Behind a palm sander's fan we need the tube-shaped body of its dust collector, which lets the air out and keeps fine wood dust in, at about 1 kPa. It is glued over a collar 10 mm long, 69 mm wide and 33 mm high outside, with corner radii of 21 mm above and 8 mm below; a separate panel is sewn in at the far end, and together they must hold at least 0.15 litre. The collar's lower side is about 17 mm above the work and the bag must never drag on it; the volume is 100,000 a year.

Air has to leave through the wall itself, so the body is a sleeve of 1 mm filter cloth. Its bore follows the collar, 69 x 33 mm, a girth of 179 mm. That section is 2,060 mm², and of the 95 mm length about 84 mm is free between collar and end panel: 0.17 litre.

The cloth is cut flat on a steel-rule die, 192.5 x 95 mm, and closed by one sewn lap of 10 mm. The lap lies underneath, where it is out of sight, and its free edge steps to the outside. The bore therefore keeps its full girth, and no ridge stands up into the glue joint. It is not smooth, though: beside the inner edge, where the outer one steps down, a groove 1 mm deep and about 2 mm wide runs the whole length of the sleeve, and fine dust would leak along it past the collar and the end panel. It must be filled with a bead of glue over 10 mm at each end, as the panel and the collar are fitted. The doubled cloth costs only 1 mm of the clearance over the work.

The part in FreeCAD (millimetres):

```python
"""Dust bag."""

import math
import FreeCAD as App
import Part
from FreeCAD import Vector

BAG_W = 35.5
BAG_BELOW = 16
BAG_ABOVE = 19
BAG_RADII = (9, 22)
BAG_L = 95
BAG_T = 1
BAG_SEAM, LAP_JOG = 10, 30  # seam allowance of sleeve and end, and the slope at which the sleeve's edge steps onto its lap
LAP_X = BAG_SEAM / 2 + BAG_T / 2  # the foot of that step


def tan(degrees):
    return math.tan(math.radians(degrees))


def bag_body(grow=0):
    below, above = BAG_RADII
    side, bottom, top = BAG_W + grow, -BAG_BELOW - grow, BAG_ABOVE + grow
    body = Part.makeBox(2 * side, top - bottom, BAG_L, Vector(-side, bottom, 0))
    body = body.makeFillet(below + grow, [upright_at(body, (x, bottom)) for x in (-side, side)])
    return body.makeFillet(above + grow, [upright_at(body, (x, top)) for x in (-side, side)])


def upright_at(shape, point):
    middle = Vector(*point, BAG_L / 2)
    return min(shape.Edges, key=lambda edge: (edge.CenterOfMass - middle).Length)


# A sleeve of filter cloth; along its underside one edge laps outside the other and is sewn to it
mid, head = BAG_T / 2 - BAG_BELOW, LAP_X + BAG_T / tan(LAP_JOG)
gap = Part.makeBox(
    head + BAG_T - BAG_SEAM / 2, 2 * BAG_T, BAG_L, Vector(BAG_SEAM / 2, mid - BAG_T, 0)
)
sleeve = bag_body().cut(bag_body(-BAG_T)).cut(gap)

# The lap's corners, on the inside and the outside of the cloth
miter = BAG_T / 2 * tan(LAP_JOG / 2)
head_in, head_out = (head - miter, mid + BAG_T / 2), (head + miter, mid - BAG_T / 2)
foot_in, foot_out = (LAP_X - miter, mid - BAG_T / 2), (LAP_X + miter, mid - 1.5 * BAG_T)
corners = [
    (head + BAG_T, mid + BAG_T / 2),
    head_in,
    foot_in,
    (-BAG_SEAM / 2, mid - BAG_T / 2),
    (-BAG_SEAM / 2, mid - 1.5 * BAG_T),
    foot_out,
    head_out,
    (head + BAG_T, mid - BAG_T / 2),
]
outline = Part.makePolygon([Vector(x, y, 0) for x, y in corners + corners[:1]])
lap = Part.Face(outline).extrude(Vector(0, 0, BAG_L))
lap = lap.makeFillet(2 * BAG_T, [upright_at(lap, head_in), upright_at(lap, foot_out)])
lap = lap.makeFillet(BAG_T, [upright_at(lap, head_out), upright_at(lap, foot_in)])

result = sleeve.fuse(lap).removeSplitter()
Part.show(result)
```
